A rectifier's live bridge has to be held 2,500 V AC away from earthed metal by this part, while 40 W from each of six chips passes down through it over about 9 × 9 mm a chip. From its centre, copper feet soldered on top reach x = ±22 and y = ±23 mm, the largest being a plate from y = −2 to 15.5 mm whose two corners at y = −2 are cut off 10 mm at 45°; an earthed copper plate, 41 × 46 mm, is soldered underneath. It sits in gel in an earthed pocket, 58.4 × 55.8 mm at this level, with a boss of 5.2 mm radius at x = ±27 mm, and at least 3 mm of bare surface must surround the live copper; 50,000 are needed a year, for −40 to 125 °C, at low cost.

Alumina stands the voltage and the soldering, and costs less than aluminium nitride. At 0.63 mm the test puts 2,500 / 0.63 = 4.0 kV/mm across it, and each chip's heat costs 0.63 mm / (24 W/mK × 81 mm²) = 0.32 K/W, or 13 K.

The outline is 51 × 53 mm, which leaves 3.5 mm beyond the feet on all four sides. A plain rectangle would run into the two bosses, so each end has a round notch of 6 mm radius. It clears the boss by 0.8 mm and stays 3.2 mm from the cut corner of the live plate.

The part is punched from green tape and fired, so it has one thickness and simple edges, with 2 mm corners. Solderable lands are then printed on both faces, under the feet and over the copper plate only, and the rim stays bare.

The part in FreeCAD (millimetres):

```python
"""Insulator. Carries the bridge; it is metallised only under the lugs' feet and over the base plate."""

import FreeCAD as App
import Part
from FreeCAD import Vector

HOLE_SPAN = 54
INSULATOR_L, INSULATOR_W, INSULATOR_T, INSULATOR_R = 51, 53, 0.63, 2  # over 3 beyond the live copper
BOSS_RELIEF_D = 12

insulator = Part.makeBox(INSULATOR_L, INSULATOR_W, INSULATOR_T, Vector(-INSULATOR_L / 2, -INSULATOR_W / 2, 0))
corners = [e for e in insulator.Edges if e.BoundBox.ZLength > INSULATOR_T / 2]
insulator = insulator.makeFillet(INSULATOR_R, corners)

relief = Part.makeCylinder(BOSS_RELIEF_D / 2, INSULATOR_T, Vector(HOLE_SPAN / 2, 0, 0))
insulator = insulator.cut(relief)
insulator = insulator.cut(relief.rotated(Vector(0, 0, 0), Vector(0, 0, 1), 180))

result = insulator
Part.show(result)
```
